A hollow threaded stem holds a faucet down through the sink hole and lets its hoses pass. Heights are from the counter's top.

- Upper end: screws into an M33 x 1.5 socket, open at 7.5 mm and ending on a lip at 18.65 mm.
- Sink hole: 35 mm at the smallest. Counter: up to 40 mm thick.
- Below the counter come 4 mm of washers and a 9 mm nut on the same thread, with a few millimetres between them for its screws.
- Three 9.5 mm hoses hang through it, centred 9.2, 6.3 and 6.3 mm from the axis, beside one 10 mm hose that slides.
- Clamp load: up to 2 kN.
- Damp cabinet, occasional drips.
- The yearly need is 50,000.

The outermost hose reaches 9.2 + 4.75 = 13.95 mm from the axis, which sets the 28 mm bore. The M33 thread is given, and passes a 35 mm hole with 1 mm a side.

From the socket's lip to the underside of the nut is 18.65 + 40 + 4 + 9 = 72 mm. The 81 mm length leaves 9 mm for the screws' gap. It is threaded from end to end, so the nut also runs up to a thin steel sink.

Brass tube suits this: the bore is already there, the thread cuts cleanly and damp does little to it. Under the thread's root 147 mm² remains, so 2 kN gives 14 MPa.

Chamfers of 1 mm start the nut and the socket; 0.5 mm at the bore's ends spares the sliding hose.

CAD program (OpenSCAD, mm):

```openscad
// Shank. Here z = 0 is its lower end, 62.35 mm below the counter's top; z points up.

$fn = 96;

SHANK_THREAD = 33;
SHANK_BORE = 28;
SHANK_LENGTH = 81;
SHANK_CHAMFER = 1;
BORE_CHAMFER = 0.5;


// A ring with both ends chamfered, outside and in the bore.
module washer(outside, inside, thickness, outer_chamfer, inner_chamfer) {
    ro = outside / 2;
    ri = inside / 2;
    rotate_extrude()
        polygon([
            [ri + inner_chamfer, 0],
            [ro - outer_chamfer, 0],
            [ro, outer_chamfer],
            [ro, thickness - outer_chamfer],
            [ro - outer_chamfer, thickness],
            [ri + inner_chamfer, thickness],
            [ri, thickness - inner_chamfer],
            [ri, inner_chamfer]
        ]);
}


module shank() {
    washer(SHANK_THREAD, SHANK_BORE, SHANK_LENGTH, SHANK_CHAMFER, BORE_CHAMFER);
}

shank();
```
